This sheet, stacked 70 mm high, is the iron of a six-pole servo motor's stator. All sizes are from its centre.

The rotor is 71.8 mm across and puts 0.8 T into the gap at its magnets, reversing at up to 200 Hz. There are 18 slots, each for 49 mm² of copper in 1.25 mm wires, laid in by hand from the bore. Outside is an aluminium housing with a 125 mm H7 bore, which runs at up to 100 °C and must still hold the stack against 28 N m. A 4 mm dowel in the housing, at 90°, reaches in to a radius of 59.8 mm and sets the stack's angle.

The press gives 80 t. With 1,500 motors a year, the number of sheets follows from the thickness you choose.

At 200 Hz the sheet must be thin and of high resistance, so I use M400-50A, 0.5 mm thick and insulated. That makes 140 sheets a stack and 210,000 a year, which justify a progressive die.

The 73 mm bore leaves a 0.6 mm gap. Teeth are 6.4 mm wide with parallel flanks: 0.8 T × 12.7 / 6.4 gives 1.6 T in them. The slots have about 123 mm² for 49 mm² of copper, and their 2.5 mm mouths pass the wires. Behind them stands 10.8 mm of yoke.

The outside is 125.2 mm, +0.11. Against the housing's bore that is 0.16 to 0.31 mm tight. Aluminium outgrows steel by about 0.11 mm at 100 °C, so some grip is always left.

Three keyways, 4.1 mm wide, lie behind teeth, where the iron is deepest. As they are 120° apart, the stack fits the dowel in any of three positions.

The model, in CadQuery:

```python
"""Stator lamination."""

import math
import cadquery as cq

STATOR_D = 125
SHEET = 0.5
STATOR_BORE = 73
STATOR_SHRINK = 0.2
SLOTS, TOOTH, SLOT_MOUTH, SLOT_FROM, SLOT_TO = 18, 6.4, 2.5, 38.5, 52
KEYWAYS, KEYWAY_WIDTH, KEYWAY_FLOOR = (90, 210, 330), 4.1, 59.5


def polar(radius, angle):
    return radius * math.cos(math.radians(angle)), radius * math.sin(math.radians(angle))


def slot_side(radius):
    """The point on a slot's flank at that radius, for the slot along +x."""
    return polar(radius, 180 / SLOTS - math.degrees(math.asin(TOOTH / 2 / radius)))


def slot_corners():
    half = [
        (STATOR_BORE / 2 - 1, SLOT_MOUTH / 2),
        (STATOR_BORE / 2 + 1, SLOT_MOUTH / 2),
        slot_side(SLOT_FROM),
        slot_side(SLOT_TO),
    ]
    return [(x, -y) for x, y in half] + half[::-1]


def keyway_corners():
    half, outside = KEYWAY_WIDTH / 2, STATOR_D / 2 + 1
    return [(KEYWAY_FLOOR, -half), (outside, -half), (outside, half), (KEYWAY_FLOOR, half)]


slot = (
    cq.Workplane("XY")
    .polyline(slot_corners())
    .close()
    .extrude(SHEET)
    .edges("|Z and >>X[-3]")
    .fillet(0.6)
    .edges("|Z and >X")
    .fillet(2)
)

keyway = (
    cq.Workplane("XY")
    .polyline(keyway_corners())
    .close()
    .extrude(SHEET)
    .edges("|Z and <X")
    .fillet(0.4)
)

lamination = (
    cq.Workplane("XY")
    .circle((STATOR_D + STATOR_SHRINK) / 2)
    .circle(STATOR_BORE / 2)
    .extrude(SHEET)
)
for k in range(SLOTS):
    lamination = lamination.cut(slot.rotate((0, 0, 0), (0, 0, 1), k * 360 / SLOTS))
for angle in KEYWAYS:
    lamination = lamination.cut(keyway.rotate((0, 0, 0), (0, 0, 1), angle))

result = lamination
```
